This is the bed of a hand-worked book press; we need 1,000 a year. Take the centre of its flat top as datum.

Work up to A4 (297 × 210 mm, long side across the press) lies on the top, under a plate of 298 × 244 mm. The worst load is 17 kN downwards in the middle. An arched frame holds it from above: its two round feet, 57 mm across and cut flat on their inner sides 150 mm from centre, stand level with the top at 171 mm left and right of centre. Each pulls up with 8.5 kN and has an M16 thread, 32 mm deep, in its underside.

The press stands loose on a bench, indoors, near water and paste. It may be 450 mm wide at most. Two people carry it, so keep this piece under 15 kg.

A solid block 50 mm high would weigh 26 kg, so I make a hollow box in sand-cast grey iron, painted. It has a 10 mm deck and two ribs each way, 8 mm thick at their tips and thicker towards the deck so that the sand draws. As a beam between the feet it sees 17 kN × 342 mm / 4 = 1.45 kN·m. With about 21 cm³ at the rim, that is 69 MPa, well below the iron's nominal 250.

The bed is 298 × 244 mm, with a round ear of 29.5 mm radius under each foot. A shallow dish in the ear makes the foot bear on a ring, so it cannot rock on a high middle. Bolts come up through 17.5 mm holes. Their seats lie 24 mm above the bench, so the heads stay inside the base.

The rim and seats are machined in one set-up and the top in a second. The rim is relieved by 2 mm between the long walls and the middle.

The model, in FreeCAD:

```python
"""Base, from the middle of its rim on the bench: the brief's datum, the centre of the top, is at Z = 50."""

import math

import FreeCAD as App
import Part
from FreeCAD import Vector

DRAFT = 2  # degrees, of the hollows and dishes in this sand casting of grey iron EN-GJL-250
BED_L, BED_W, BED_H, BED_CORNER, BED_DRAFT = 298, 244, 50, 2.5, 1
LEG_X, EAR_R, EAR_BLEND = 171, 29.5, 18
DECK, HOLLOW_L, HOLLOW_W, HOLLOW_ROUND = 10, 280, 226, 4  # hollow underside
RIB, RIB_X, RIB_Y = 8, 48, 22  # two ribs each way
RELIEF_Y, RELIEF_W, RELIEF_H = 68, 60, 2  # the base stands on its long walls and its middle; the rim is relieved between
DISH_D, DISH_H = 28, 5  # the arched frame's feet bear on the ring round this dish
RECESS_D, RECESS_H, SPOT_D, SPOT_H = 40, 22, 34, 24  # room for the bolts' heads
BOLT_HOLE = 17.5
LEGS = [(-LEG_X, 0), (LEG_X, 0)]


def spans(size, rib):
    """The centre and the size of each of the three bays that two ribs leave."""
    inner, outer = rib + RIB / 2, size / 2
    side = (inner + outer) / 2
    return [(-side, outer - inner), (0, 2 * rib - RIB), (side, outer - inner)]


def drafted(start, steps, height, draft):
    """A solid that narrows from its outline over its height.

    The outline runs anticlockwise from start, first along +X; each step is
    a straight length, then an arc's radius and its turn in degrees, left positive.
    """
    up = Vector(0, 0, 1)
    lean = abs(height) * math.tan(math.radians(draft))
    point, heading = start, Vector(1, 0, 0)
    faces = []
    for length, radius, turn in steps:
        inward = up.cross(heading)
        slope = inward * lean + up * height
        edge = Part.LineSegment(point, point + slope).toShape()
        faces.append(edge.extrude(heading * length))
        point = point + heading * length
        centre = point + inward * math.copysign(radius, turn)
        edge = Part.LineSegment(point, point + slope).toShape()
        faces.append(edge.revolve(centre, Vector(0, 0, math.copysign(1, turn)), abs(turn)))
        spin = App.Rotation(up, turn)
        point = centre + spin.multVec(point - centre)
        heading = spin.multVec(heading)
    ends = []
    for z in (start.z, start.z + height):
        edges = [e for f in faces for e in f.Edges if all(abs(v.Z - z) < 1e-6 for v in e.Vertexes)]
        ends.append(Part.Face(Part.Wire(edges)))
    return Part.makeSolid(Part.makeShell(faces + ends))


def face_height(face):
    """The height of a face's centre."""
    return face.CenterOfMass.z


def base_casting():
    """The base between its face and its rim, as it is moulded."""
    x, y = BED_L / 2, BED_W / 2
    flank = y - BED_CORNER - EAR_R - EAR_BLEND
    reach = LEG_X - x - EAR_BLEND
    half = [
        (BED_L - 2 * BED_CORNER, BED_CORNER, 90),
        (flank, EAR_BLEND, -90),
        (reach, EAR_R, 180),
        (reach, EAR_BLEND, -90),
        (flank, BED_CORNER, 90),
    ]
    base = drafted(Vector(-x + BED_CORNER, -y, BED_H), half * 2, -BED_H, BED_DRAFT)
    # Hollow underside: nine bays between the ribs, and a recess for each bolt's head
    corner = 2 * HOLLOW_ROUND
    for bay_x, length in spans(HOLLOW_L, RIB_X):
        for bay_y, width in spans(HOLLOW_W, RIB_Y):
            bay = drafted(
                Vector(-length / 2 + corner, -width / 2, 0),
                [(length - 2 * corner, corner, 90), (width - 2 * corner, corner, 90)] * 2,
                BED_H - DECK,
                DRAFT,
            )
            bay = bay.makeFillet(HOLLOW_ROUND, max(bay.Faces, key=face_height).Edges)
            base = base.cut(bay.translated(Vector(bay_x, bay_y, 0)))
    slope = math.tan(math.radians(DRAFT))
    recess = Part.makeCone(RECESS_D / 2, RECESS_D / 2 - RECESS_H * slope, RECESS_H)
    recess = recess.makeFillet(HOLLOW_ROUND / 2, max(recess.Faces, key=face_height).Edges)
    relief = Part.makeBox(2 * LEG_X, RELIEF_W, RELIEF_H, Vector(-LEG_X, -RELIEF_W / 2, 0))
    for side in (-1, 1):
        base = base.cut(recess.translated(Vector(side * LEG_X, 0, 0)))
        base = base.cut(relief.translated(Vector(0, side * RELIEF_Y, 0)))
    dish = Part.makeCone(
        DISH_D / 2, DISH_D / 2 - DISH_H * slope, DISH_H, Vector(0, 0, BED_H), Vector(0, 0, -1)
    )
    dish = dish.makeFillet(HOLLOW_ROUND / 2, min(dish.Faces, key=face_height).Edges)
    for leg_x, leg_y in LEGS:
        base = base.cut(dish.translated(Vector(leg_x, leg_y, 0)))
    return base


result = base_casting()
for leg_x, leg_y in LEGS:
    spot = Part.makeCylinder(SPOT_D / 2, SPOT_H, Vector(leg_x, leg_y, 0))
    bolt_hole = Part.makeCylinder(BOLT_HOLE / 2, BED_H, Vector(leg_x, leg_y, 0))
    result = result.cut(spot).cut(bolt_hole)

Part.show(result)
```
